This nut sets the preload of a door closer's two nested springs by travelling along a turning M8 screw without turning itself.

Zero is the outer spring's end at the middle setting, positive into the springs. From there the nut moves -5 to +9.5. The screw is threaded from its tip at -15 to +17. A collar 14 mm across is pinned to it from -12 to -6 and must stop the nut at -5. A fixed face lies at -12.5.

Outer spring: 38 mm outside, 23 inside. Inner spring: 21.5 outside, 13.5 inside, starting 8 mm further in. Full load is 4.62 kN; adjustment happens at up to 2.7 kN. The room is a 40.6 mm bore, with a slot 4.6 mm wide along one side, reaching 24.5 mm from the axis. Greased, indoors; 3,000 a year.

At the lightest setting the collar and the fixed face leave almost no length behind the nut. So the 7 mm flange is counterbored 15 mm wide and 6 mm deep, and swallows the collar. Its floor meets the collar at -5, with the flange still 0.5 mm clear of the fixed face.

The M8 thread is only 8 mm long, because the screw's thread ends at +17 and the nut's reaches +16.5 at the heavy end. Taking half the thread cylinder, 100 mm², 4.62 kN gives 46 MPa of shear, modest for C45. Beyond the thread the bore opens to 9 mm.

A 22.4 mm step centres the outer spring and carries the inner one, and a 13 mm spigot guides that to 40 mm. A reamed radial hole, 8 mm deep, holds a 4 mm dowel that runs in the slot. At 2.7 kN the screw brings at most about 0.2 x 2.7 kN x 8 mm = 4.3 N m, or 200 N on the dowel. All but this hole is turned.

The model, in CadQuery:

```python
"""Spring nut."""

import math
import cadquery as cq

UNDER = 0.02
DOWEL_D = 4
SPRING_D = 38
STEP_L = 8
NUT_T = 7
STEP_D = 22.4
SPIGOT_D = 13
NUT_L = 40
NUT_THREAD = 8
GUIDE_DRILL = 8
ADJUSTER_D = 8
COLLAR_D = 14
COLLAR_L = 6


def tan(degrees):
    return math.tan(math.radians(degrees))


def drilled(d, depth, point=140):
    """A blind hole down from z = 0, with its drill point."""
    return (
        cq.Workplane("XZ")
        .polyline([(0, 0), (d / 2, 0), (d / 2, -depth), (0, -depth - d / 2 / tan(point / 2))])
        .close()
        .revolve(360, (0, 0, 0), (0, 1, 0))
    )


GUIDE_AT = (0, -SPRING_D / 2, -NUT_T / 2)

nut = (
    cq.Workplane("XY", origin=(0, 0, -NUT_T))
    .circle(SPRING_D / 2)
    .extrude(NUT_T)
    .faces("<Z").edges().chamfer(0.5)
    .faces(">Z").edges().chamfer(0.3)
    .faces(">Z").workplane()
    .circle(STEP_D / 2)
    .extrude(STEP_L)
    .faces(">Z").edges().chamfer(0.5)
    .faces(">Z").workplane()
    .circle(SPIGOT_D / 2)
    .extrude(NUT_L - STEP_L)
    .faces(">Z").edges().chamfer(1)
    .faces("<Z").workplane()
    .cboreHole(ADJUSTER_D, COLLAR_D + 1, COLLAR_L)
    .cut(drilled(ADJUSTER_D + 1, NUT_L + NUT_T - COLLAR_L - NUT_THREAD).translate((0, 0, NUT_L)))
    .cut(
        drilled(DOWEL_D - UNDER, GUIDE_DRILL, point=118)
        .rotate((0, 0, 0), (1, 0, 0), 90)
        .translate(GUIDE_AT)
    )
)

result = nut
```
